A floor robot looks for stairs with infrared sensors, each of which needs a window against dust and splashes. Datum: the sensor's upright axis, at the underside of its circuit board; x toward the board's screw, z up, mm.
- Sensor: 10.2 × 5.8, hanging 7 below the board, with emitter and detector side by side along x. Light must not pass from one to the other inside the window.
- Chassis opening: 13.2 × 8.8. A black bar, 1.1 thick, crosses it at x 0 and rises at least to z −7.8.
- A post at x 9.6 ends at z −1.2, with a pilot for a 2.2 screw that also holds the board.
- The chassis' underside is at z −10.8. At the two front sensors it slopes up toward the robot's nose, from z −10.8 at 0.8 behind the axis to z −7.8 at the opening's front edge; the nose lies toward −y at one of them and toward +y at the other. Nothing may stand below the underside.
- Passes infrared, looks dark. 400,000 a year.

PC in an infrared-passing grade gives a dark, tough window, and at 400,000 a year it should come out of the mould finished.

I make it a cup round the sensor, 12.8 × 8.4 mm outside with 1.1 mm walls, which leaves dust and splashes only narrow ways in: 0.2 to 0.3 mm round the cup, and 0.15 mm on each side of the bar. Fine dust and water can still pass, and beside the bar they reach the sensor's face; how soon that dims it is to be tested. Its floor lies 0.2 mm below the sensor's face and is 1.1 mm thick. It ends at z −8.3, 2.5 mm above the underside's level, clear of most scratches at the side sensors. At the two front ones the underside slopes up past that level, and a square front edge would stand up to 0.4 mm below the slope, where a sill can strike it. Both long lower edges are therefore cut back, 1 mm wide and 0.6 mm high, nearly along the slope; that sets the cup about 0.2 mm above it, and one lens still serves every sensor. A chamfer of 1 mm × 45° would clear the slope too, but it would open the gap beside the chassis' floor, whose top is at z −7.8 away from the slope, to 0.5 mm.

A plain floor would carry light sideways from emitter to detector. A slot 1.4 mm wide therefore cuts it into two windows, and the chassis' black bar stands in the slot. Up to 0.8 mm stays open between bar and sensor, and above the slot the cup's side walls still join the two windows: two leaks to be tested.

An ear 1.2 mm thick fills the step between post and board, so one screw clamps both. The mould parts at the ear; a blade in the cavity forms the slot, and no slide is needed.

The model, in build123d:

```python
"""Cliff lens. A cup of infrared-passing resin; its rim is z = 0. A slot for the chassis' bar parts its floor into two windows."""

import math
from build123d import *

DRAFT = 0.6
SMALL_CLEAR_D = 2.4
CLIFF_CUP = (12.8, 8.4)
CLIFF_WALL = 1.1
CLIFF_EAR = 9.6
CLIFF_Z = 20.8
CLIFF_FACE_Z, SEPTUM_T = CLIFF_Z - 7, 1.1  # the face of the TCRT5000; a black bar of the chassis parts its two windows


def rect(x0, x1, y0, y1, r=0):
    with BuildSketch() as s:
        with Locations(((x0 + x1) / 2, (y0 + y1) / 2)):
            if r:
                RectangleRounded(abs(x1 - x0), abs(y1 - y0), r)
            else:
                Rectangle(abs(x1 - x0), abs(y1 - y0))
    return s.sketch


def pad(at, length, width, r=0, turn=0):
    """A rectangle about a point."""
    return Pos(*at) * Rot(Z=turn) * rect(-length / 2, length / 2, -width / 2, width / 2, r)


def discs(points, d):
    with BuildSketch() as s:
        with Locations(*points):
            Circle(d / 2)
    return s.sketch


def polygon(*corners):
    with BuildSketch() as s:
        Polygon(*corners, align=None)
    return s.sketch


def slot(a, b, width):
    with BuildSketch() as s:
        with Locations(((a[0] + b[0]) / 2, (a[1] + b[1]) / 2)):
            SlotCenterToCenter(math.dist(a, b), width, rotation=math.degrees(math.atan2(b[1] - a[1], b[0] - a[0])))
    return s.sketch


def prisms(outlines, z0, z1, draft=DRAFT, on=Plane.XY, r=0):
    """Solids that have the outlines at z0 and draw in by the draft toward z1, where their edges are rounded with r."""
    faces = [f for s in (outlines if isinstance(outlines, list) else [outlines]) for f in s.faces()]
    faces = [f if f.normal_at().Z > 0 else -f for f in faces]
    rise = (0, 0, abs(z1 - z0))
    solids = [Solid.extrude_taper(f, rise, draft) if draft else Solid.extrude(f, rise) for f in faces]
    if r:
        solids = [s.fillet(r, max(s.faces(), key=lambda f: abs(f.center().Z)).edges()) for s in solids]
    return [on.offset(z0) * (s if (s.center().Z > 0) == (z1 > z0) else s.mirror(Plane.XY)) for s in solids]


def boss(outlines, z0, z1, draft=DRAFT, on=Plane.XY, r=0):
    """Feature: extrudes the sketches from z0 to z1, with draft; r rounds its end."""
    add(prisms(outlines, z0, z1, draft, on, r))


def pocket(outlines, z0, z1, draft=DRAFT, on=Plane.XY, r=0):
    """Feature: cuts the sketches from their mouth at z0 to their floor at z1, with draft; r rounds the floor's corners."""
    add(prisms(outlines, z0, z1, draft, on, r), mode=Mode.SUBTRACT)


def holes(points, d, z0, z1, on=Plane.XY):
    """Feature: plain cored holes."""
    pocket(discs(points, d), z0, z1, 0, on)


face = CLIFF_FACE_Z - CLIFF_Z
with BuildPart() as p:
    boss(pad((0, 0), *CLIFF_CUP, 1.2), 0, face - 1.3)
    # Both long lower edges are cut back, 1 wide and 0.6 high, to stay above the chassis' slope at the front sensors
    half, low = CLIFF_CUP[1] / 2, face - 1.3
    pocket([polygon((s * (half - 1.6), low - 0.3), (s * (half + 0.4), low - 0.3), (s * (half + 0.4), low + 0.9)) for s in (1, -1)], -7, 7, 0, Plane.YZ)
    boss(slot((0, 0), (CLIFF_EAR, 0), 5.8), -1.2, 0, 0)
    pocket(pad((0, 0), *(size - 2 * CLIFF_WALL for size in CLIFF_CUP), 0.3), 0, face - 0.2)
    pocket(pad((0, 0), SEPTUM_T + 0.3, 20), face - 1.3, face + 0.1, 0)
    holes([(CLIFF_EAR, 0)], SMALL_CLEAR_D, -1.2, 0)

result = p.part
```
